This link joins the shoulder and elbow of a 70 kg robot arm. Datum: shoulder axis; x forward, z toward the elbow, y along the axes.
- Elbow axis: parallel, z 1065.
- Both drive outputs end at y −105. Shoulder: 250 mm across, twelve M16 on a 180 circle, entering 22 mm. Elbow: 182 mm, fifteen M12 on 146, entering 17 mm. 8 mm pins at x 0, z 90 and 992, each midway between two screws.
- Fixed cases, 284 and 212 mm across, surround them to y −97; housings end at y −82 beside the hubs. Outside radii of 201 and 135 mm their stop lugs reach y −120.
- Peak torques: shoulder 12,000 N m, elbow 4,900, twist 4,900.
- It carries stop cups, 32 mm across, centred on y −104, with seats at x/z 47/223 (55 kN), 35/913 and 4/912 (32 kN). They point 29° below forward, 24° above forward, and backward.
- A fourth cup strikes it at −183/119, pushing 57° above forward, 55 kN.
- A 30 mm hose runs along it, sheltered.
- 200 a year.

The arm is twisted as well as bent, and must shelter a hose, so it is a hollow beam. Ductile iron, sand-cast round a core, gives that shape in one piece at 200 a year, with the hubs and stop lugs cast on. The hubs' rims overhang the beam's back, so the mould needs an outside core under each.

At the waist the beam is about 120 mm wide and 129 deep. The back wall is 11 mm and the front 14, less a shallow flute. Twisted by 4,900 N m, the 8 mm left under the flute sees 4.9 × 10⁶ / (2 × 11,800 × 8) = 26 MPa.

The channel opens into a ribbed recess at each hub, where the hose enters and leaves. An open section is weak in twist, so the side walls thicken toward the elbow. The stress at that recess is the highest, an estimated 200 MPa at the peak, still to be tested.

Both hubs are milled in one set-up, which keeps the axes parallel. Their faces lie at y −85, 3 mm from the housings. Bores of 290 and 218 mm clear the fixed cases by 3 mm all round, and 6 mm deep seats centre the outputs.

The model, in CadQuery:

```python
"""Lower arm. J1 is the robot's upright axis, J2 the shoulder and J3 the elbow; the turret is the housing at the shoulder."""

import math
import cadquery as cq

SHOULDER_X, SHOULDER_Z = 175, 710  # J2 ahead of J1, and above the floor
ARM_LENGTH = 1065  # J2 to J3
STOCK = 3  # on machined faces of castings
DRAFT = math.tan(math.radians(1.5))
LEAD = 0.8  # lead-in chamfer of bores and spigots
HUB_Y = -85
J2_LUG = [(90, 468, 5), (200, 468, 5), (200, 530, 5), (117, 530, 5), (90, 484, 5)]  # the turret's lug that the arm's J2 cup strikes, from J1 and the floor: x, z, corner
ARM_PLAN = [(0, 0, 152), (2260, 660, -2200), (762, 760, -700), (0, ARM_LENGTH, 97), (-762, 760, -700), (-2260, 660, -2200)]  # circles that the outline runs round
CHANNEL_PLAN = [*ARM_PLAN[:2], (0, ARM_LENGTH, 62), ARM_PLAN[-1]]  # the channel runs on straight from the waist, so the sides thicken toward the open recess
ARM_FACE = [(-180, -202), (0, -215), (150, -232), (250, -250), (350, -263), (450, -271), (600, -277), (750, -273), (850, -263), (950, -248), (1020, -234), (1100, -216), (1190, -194)]  # z, y
ARM_BACK, ARM_TAPER, ARM_EDGE, ARM_WALL = -148, 7, 9, 11
SHOULDER_HUB = [(196, HUB_Y + STOCK), (194, -108), (184, -114), (181, -127), (158, -146), (140, -190)]  # radius, y; the last three lie on the cove
ELBOW_HUB = [(133, HUB_Y + STOCK), (132, -102), (124, -106), (122, -119), (103, -138), (88, -175)]
RECESSES = [(0, 126, 215, -143, 30, 98, 19, -184), (ARM_LENGTH, 83, -188, -135, 90, 66, 12, -176)]  # z, radius, reach along the arm, floor, first rib, boss circle, boss radius, top of the bosses, which stand 4 above the ribs
RIB = 14
FLUTE = [(230, 75, 1), (330, 52, 4), (450, 42, 5), (600, 35, 5), (740, 36, 4), (860, 44, 0.5)]  # z, half width, depth
ARM_PADS, PAD_SIZE, PAD_HOLES = [(283, -261), (797, -275)], (52, 28), 29  # z, face
HUB_TAB = (158, 8, 197.5, -106)  # on the shoulder hub's rim: angle from the beam, half width, radius, face
J2_RANGE = (-90, 148)
OVERRUN = 3
J2_CRUSH, J3_CRUSH = (218, 45), (153, 30)  # radius from the joint's axis, length
CRUSH_D = 32
CRUSH_Y = -104
CRUSH_FLOOR, CRUSH_SCREW = 6, (6, 14)  # the floor is as thick as the screw, which so stretches enough to keep its preload
LUG_Y, STRUCK_Y = CRUSH_Y + CRUSH_D / 2, CRUSH_Y - CRUSH_D / 2  # where the arm's lugs end, and those of the housings
# Stops: cup, centre, turn, way, mouth. In coordinates that are turned about the joint's axis, the cup stands at z = r and points along way, with its mouth at that x
J2_FORWARD = (J2_CRUSH, (0, 0), 180 - J2_RANGE[1] - OVERRUN, "+X", SHOULDER_X - J2_LUG[1][0] - CRUSH_Y * DRAFT)  # on the arm
J2_BACK = (J2_CRUSH, (SHOULDER_X, SHOULDER_Z), 210, "+X", 0)  # on the turret
J3_DOWN = (J3_CRUSH, (0, ARM_LENGTH), 156, "-X", 0)  # on the arm
J3_UP = (J3_CRUSH, (0, ARM_LENGTH), 180, "+X", 26)  # on the arm
J2_FORWARD_LUG = [(0, 160, 4), (0, 238, 4), (-28, 238, 8), (-68, 130, 4)]
J2_EAR = [(0, 170, 4), (92, 142, 4), (36, 232, 8), (0, 236, 3)]
J3_ARM_LUG, J3_PLINTH = (112, 172), (-16, 58, -176, -96, -126)  # one between both cups: z from and to; its foot on the beam: x from, x to, z from, z to, face
J2 = (284, 250, -105)  # reducer: diameters of the case's pilot and of the output; place of the output's face
J3 = (212, 182, -105)
HUB_PILOT_L = 6
ARM_CLAMPS = [(10, 275), (-20, 845)]


def point(axis, u, v, w):
    """u, v across the axis and w along it: X takes y, z; Y takes x, z; Z takes x, y."""
    return cq.Vector(*{"X": (w, u, v), "Y": (u, w, v), "Z": (u, v, w)}[axis])


def polar(r, angle, centre=(0, 0)):
    return centre[0] + r * math.cos(math.radians(angle)), centre[1] + r * math.sin(math.radians(angle))


def circle_of(count, diameter, start=0, centre=(0, 0)):
    return [polar(diameter / 2, start + 360 * k / count, centre) for k in range(count)]


def swung(points, turn, centre=(0, 0), x0=0):
    """The points (x, z, ...), taken from x0, turned about y and moved to centre."""
    c, s = math.cos(math.radians(turn)), math.sin(math.radians(turn))
    return [(centre[0] + (x0 + x) * c + z * s, centre[1] + z * c - (x0 + x) * s, *rest) for x, z, *rest in points]


def corners(polygon):
    """The circles in the corners (u, v, radius) of an anticlockwise polygon; a hollow corner gets a negative radius."""
    circles = []
    for a, b, c in zip([polygon[-1], *polygon], polygon, [*polygon[1:], polygon[0]]):
        before, corner, after = (cq.Vector(p[0], p[1], 0) for p in (a, b, c))
        back, on = (before - corner).normalized(), (after - corner).normalized()
        centre = corner + (back + on).normalized() * (b[2] / math.sin(math.acos(back.dot(on)) / 2))
        circles.append((centre.x, centre.y, math.copysign(b[2], on.cross(back).z)))
    return circles


def oblong(u0, u1, v0, v1, r):
    return [(u0 + r, v0 + r, r), (u1 - r, v0 + r, r), (u1 - r, v1 - r, r), (u0 + r, v1 - r, r)]


def outline(circles, y, inset=0):
    """A closed wire of tangents and arcs round the circles (x, z, radius), drawn in by inset."""
    following = [*circles[1:], circles[0]]
    normals = [math.atan2(b[1] - a[1], b[0] - a[0]) - math.acos((a[2] - b[2]) / math.dist(a[:2], b[:2])) for a, b in zip(circles, following)]

    def on(c, angle):
        return c[0] + (c[2] - inset) * math.cos(angle), c[1] + (c[2] - inset) * math.sin(angle)

    wire = cq.Workplane("XZ", origin=(0, y, 0)).moveTo(*on(circles[0], normals[-1]))
    for k, c in enumerate(circles):
        a, b = normals[k - 1], normals[k]
        turn = (b - a) % math.tau if c[2] > 0 else -((a - b) % math.tau)
        wire = wire.threePointArc(on(c, a + turn / 2), on(c, b)).lineTo(*on(following[k], b))
    return wire.close()


def prism(circles, *levels):
    """The outline carried along y through two levels: y, or (y, inset) for draft."""
    if not isinstance(levels[0], tuple):
        return outline(circles, levels[0]).extrude(levels[0] - levels[1])
    return cq.Workplane(obj=cq.Solid.makeLoft([outline(circles, *level).val() for level in levels], True))


def spun(profile, centre=(0, 0), axis="Y"):
    """The profile (radius, w) revolved about the axis through centre; a list in it is an arc from the point before."""
    across, along = point(axis, -1, 0, 0), point(axis, 0, 0, 1)
    wire = cq.Workplane(cq.Plane(point(axis, *centre, 0), across, across.cross(along))).moveTo(*profile[0])
    for step in profile[1:]:
        wire = wire.threePointArc(*step) if isinstance(step, list) else wire.lineTo(*step)
    return wire.close().revolve(360, (0, 0, 0), (0, 1, 0))


def rod(d, y0, y1, centre=(0, 0), d1=None):
    return spun([(0, y0), (d / 2, y0), ((d1 or d) / 2, y1), (0, y1)], centre)


def even(rows, count):
    """Rows at even steps, on curves that pass through the given ones and never overshoot them."""
    steps = [math.hypot(b[0] - a[0], max(abs(v - u) for u, v in zip(a[1:3], b[1:3]))) for a, b in zip(rows, rows[1:])]
    rates = [[(v - u) / h for u, v in zip(a, b)] for a, b, h in zip(rows, rows[1:], steps)]
    slopes = [rates[0], *([2 * p * q / (p + q) if p * q > 0 else 0 for p, q in zip(a, b)] for a, b in zip(rates, rates[1:])), rates[-1]]
    out = []
    for i in range(count):
        s, k = i * sum(steps) / (count - 1), 0
        while k < len(steps) - 1 and s > steps[k]:
            s, k = s - steps[k], k + 1
        t, h = s / steps[k], steps[k]
        out.append([(1 + 2 * t) * (1 - t) ** 2 * a + t * (1 - t) ** 2 * h * p + t * t * (3 - 2 * t) * b + t * t * (t - 1) * h * q for a, b, p, q in zip(rows[k], rows[k + 1], slopes[k], slopes[k + 1])])
    return out


PITCH = {5: 0.8, 6: 1, 8: 1.25, 12: 1.75, 16: 2}
DRILL_POINT, TWIST_DRILL = 140, 118
DOWEL = (8, 16)


def sign(way):
    return 1 if way[0] == "+" else -1


def point_length(drill, angle=DRILL_POINT):
    return drill / 2 / math.tan(math.radians(angle / 2))


def seat(d, floor, mouth, top, centre):
    """A bore with a lead-in at its mouth."""
    r = d / 2
    return spun([(0, floor), (r, floor), (r, mouth - LEAD), (r + LEAD, mouth), (r + LEAD, top), (0, top)], centre)


def tapped(way, points, at, d, depth):
    """Threads in a face at that place, with the drill's run-out below them."""
    s, pitch = sign(way), PITCH[d]
    drill, full = round(d - pitch + 0.01, 1), depth + 2.5 * pitch
    profile = [(0, at), (d / 2, at), (d / 2, at - s * depth), (drill / 2, at - s * depth), (drill / 2, at - s * full), (0, at - s * (full + point_length(drill)))]
    return cq.Workplane().newObject([spun(profile, p, way[1]).val() for p in points])


def reamed(way, spot, at, d, depth, angle=DRILL_POINT):
    s, full = sign(way), depth + 1
    return spun([(0, at), (d / 2, at), (d / 2, at - s * full), (0, at - s * (full + point_length(d - 0.15, angle)))], spot, way[1])


def thread_depth(grip, d, length):
    """Depth of blind threads for a screw that clamps this much."""
    return math.ceil(length - grip + 1.5 * PITCH[d])


def zero_pin(way, spot, at):
    """One of a pair of holes across a joint; the two pins of the mastering gauge drop in when the axis is at its zero"""
    return reamed(way, spot, at, 4, 6, TWIST_DRILL)


def cup_seat(stop):
    (_, length), _, _, way, mouth = stop
    return mouth - sign(way) * length


def cup_thread(stop):
    (r, _), (x, z), turn, way, _ = stop
    thread = tapped(way, [(CRUSH_Y, r)], cup_seat(stop), CRUSH_SCREW[0], thread_depth(CRUSH_FLOOR, *CRUSH_SCREW))
    return thread.rotate((0, 0, 0), (0, 1, 0), turn).translate((x, 0, z))


def carrying(stop, points):
    """The outline of the lug that carries the cup, in its link's coordinates."""
    return swung(points, stop[2], stop[1], cup_seat(stop))


def struck(stop, points, swing):
    """The outline of the lug that meets the cup, about the joint's axis, on a link that has then swung this far."""
    return swung(points, stop[2] - swing, x0=stop[4])


J2_OUT = ((12, 180, 15), -17, 16, 110)  # circle of screws, seat of their heads, diameter, length
J3_OUT = ((15, 146, 18), -32, 12, 90)
ARM_BOND = (52, 165)
J2_DOWEL, J3_DOWEL = (90, 90), (73, 270)  # radius, angle
J2_ZERO = -28  # where its pins go in, between the arm's two lugs
EAR = struck(J2_BACK, J2_EAR, J2_RANGE[0] - OVERRUN)


def arm_face(inset=0):
    """All that lies outside the lower arm's bowed face."""
    curve = [(y + inset, z) for z, y in ARM_FACE]
    return (
        cq.Workplane("YZ", origin=(-220, 0, 0))
        .moveTo(*curve[0])
        .spline(curve[1:], includeCurrent=True)
        .lineTo(-320, curve[-1][1])
        .lineTo(-320, curve[0][1])
        .close()
        .extrude(440)
    )


def face_y(z):
    (z0, y0), (z1, y1) = next(pair for pair in zip(ARM_FACE, ARM_FACE[1:]) if pair[1][0] >= z)
    return y0 + (y1 - y0) * (z - z0) / (z1 - z0)


def arm_skin():
    """A waisted, bowed beam with a fluted face between two flared hubs."""
    skin = prism(ARM_PLAN, (ARM_BACK, 0), (-285, ARM_TAPER)).cut(arm_face())
    skin = skin.faces("%EXTRUSION").edges().fillet(ARM_EDGE)
    skin = skin.faces(">Y").edges().fillet(ARM_EDGE)
    flute = []
    for z, half, depth in even(FLUTE, 9):
        y = face_y(z)
        section = (
            cq.Workplane("XY", origin=(0, 0, z))
            .moveTo(-half, y - 1.5)
            .threePointArc((0, y + depth), (half, y - 1.5))
            .lineTo(half, y - 9)
            .lineTo(-half, y - 9)
            .close()
        )
        flute.append(section.val())
    skin = skin.cut(cq.Workplane(obj=cq.Solid.makeLoft(flute)))
    for z, hub in ((0, SHOULDER_HUB), (ARM_LENGTH, ELBOW_HUB)):
        skin = skin.union(spun([(0, hub[0][1]), *hub[:4], hub[4:], (0, hub[-1][1])], (0, z)))
    for z, y in ARM_PADS:
        pad = oblong(-PAD_SIZE[0] / 2, PAD_SIZE[0] / 2, z - PAD_SIZE[1] / 2, z + PAD_SIZE[1] / 2, 5)
        skin = skin.union(prism(pad, (y + 19, -1.5), (y, 0)))
    angle, half, r, y = HUB_TAB
    skin = skin.union(prism(swung(oblong(-half, half, r - 12, r, 2), angle), (HUB_Y + STOCK, 0), (y, 0.6)))
    ends = [(0, z, 3) for z in J3_ARM_LUG]
    for lug in (carrying(J2_FORWARD, J2_FORWARD_LUG), carrying(J3_UP, ends) + carrying(J3_DOWN, ends[::-1])):
        skin = skin.union(prism(corners(lug), ARM_BACK - 4, LUG_Y))
    x0, x1, z0, z1, y = J3_PLINTH
    skin = skin.union(prism(oblong(x0, x1, ARM_LENGTH + z0, ARM_LENGTH + z1, 8), (ARM_BACK - 4, 0), (y, 0.7)))
    return skin.union(prism(corners(EAR), *[(y, (CRUSH_Y - y) * DRAFT) for y in (HUB_Y + STOCK, STRUCK_Y)]))


def recess(z, r, reach, floor, first, ring, boss, top):
    """The open recess in a hub, drawn out toward the beam, round three ribs."""
    way = math.copysign(1, reach)
    mouths = []
    for y, grow in ((ARM_BACK - ARM_WALL - 3, -2), (-290, 2)):
        mouth = (
            cq.Workplane(cq.Plane((0, y, z), (0, 0, way), (0, 1, 0)))
            .ellipseArc(abs(reach) + grow, r + grow, -90, 90, startAtCurrent=False)
            .threePointArc((-r - grow, 0), (0, -r - grow))
            .close()
        )
        mouths.append(mouth.val())
    room = cq.Workplane(obj=cq.Solid.makeLoft(mouths, True))
    room = room.union(spun([(0, floor), (r - 22, floor), (r - 19, floor - 4), (r - 10, floor - 6), (r - 6, ARM_BACK - ARM_WALL - 4), (0, ARM_BACK - ARM_WALL - 4)], (0, z)))
    for k in range(3):
        angle = first + 120 * k
        room = room.cut(prism([(0, z, RIB / 2), (*polar(r + 40, angle, (0, z)), RIB / 2)], (floor + 5, -2), (top + 4, 1)))
        room = room.cut(rod(2 * boss + 4, floor + 5, top, polar(ring, angle, (0, z)), 2 * boss))
    return room.cut(rod(40, floor + 5, top, (0, z), 30))


def arm_room():
    """The channel through the beam and the recess at each end of it."""
    channel = prism(CHANNEL_PLAN, (ARM_BACK - ARM_WALL, ARM_WALL + 0.5), (-285, ARM_TAPER + ARM_WALL)).cut(arm_face(ARM_WALL + 3))
    channel = channel.faces(">Y or %EXTRUSION").edges().fillet(6)
    room = channel.intersect(cq.Workplane().box(140, 300, ARM_LENGTH - 135 - 150, centered=False).translate((-70, -300, 150)))
    for sizes in RECESSES:
        room = room.union(recess(*sizes))
    return room


def arm_casting():
    casting = arm_skin().cut(arm_room())
    for z, (_, output, face) in ((0, J2), (ARM_LENGTH, J3)):
        casting = casting.cut(rod(output - 2 * STOCK - 2, face + STOCK, HUB_Y + 10, (0, z), output - 2 * STOCK))
    return casting


arm = arm_casting()

# hub faces, reducer seats, and the threads and dowel of each output
for z, unit, hub, out, dowel in ((0, J2, SHOULDER_HUB, J2_OUT, J2_DOWEL), (ARM_LENGTH, J3, ELBOW_HUB, J3_OUT, J3_DOWEL)):
    pilot, output, face = unit
    circle, head_seat, d, length = out
    arm = (
        arm.cut(rod(2 * hub[0][0] + 6, HUB_Y, HUB_Y + STOCK + 1, (0, z)))
        .cut(seat(pilot + 6, face + HUB_PILOT_L, HUB_Y, HUB_Y + 1, (0, z)))
        .cut(seat(output, face, face + HUB_PILOT_L, face + HUB_PILOT_L + 1, (0, z)))
        .cut(tapped("+Y", circle_of(*circle, (0, z)), face, d, thread_depth(head_seat - face, d, length)))
        .cut(reamed("+Y", polar(*dowel, (0, z)), face, DOWEL[0], DOWEL[1] / 2 + 1))
    )

# pad threads
for z, y in ARM_PADS:
    arm = arm.cut(tapped("-Y", [(s * PAD_HOLES / 2, z) for s in (-1, 1)], y, 8, 10))

# ear
ear_x, ear_z = [p[0] for p in EAR], [p[1] for p in EAR]
arm = arm.cut(prism(oblong(min(ear_x) - 12, max(ear_x) + 12, min(ear_z) - 12, max(ear_z) + 12, 11), HUB_Y, HUB_Y + STOCK + 1))

# hose clamps and earth stud, tapped through the wall
arm = arm.cut(tapped("+Y", ARM_CLAMPS, ARM_BACK, 6, ARM_WALL + 2))
arm = arm.cut(tapped("-Y", [ARM_BOND], ARM_BACK - ARM_WALL, 5, ARM_WALL + 2 * PITCH[5]))

# crush cups
for stop in (J2_FORWARD, J3_DOWN, J3_UP):
    arm = arm.cut(cup_thread(stop))

# zero pins
arm = arm.cut(zero_pin("+Z", (0, HUB_Y - 11), SHOULDER_HUB[0][0]).rotate((0, 0, 0), (0, 1, 0), J2_ZERO))
arm = arm.cut(zero_pin("-X", (HUB_Y - 9, ARM_LENGTH), -ELBOW_HUB[0][0]))

result = arm
```
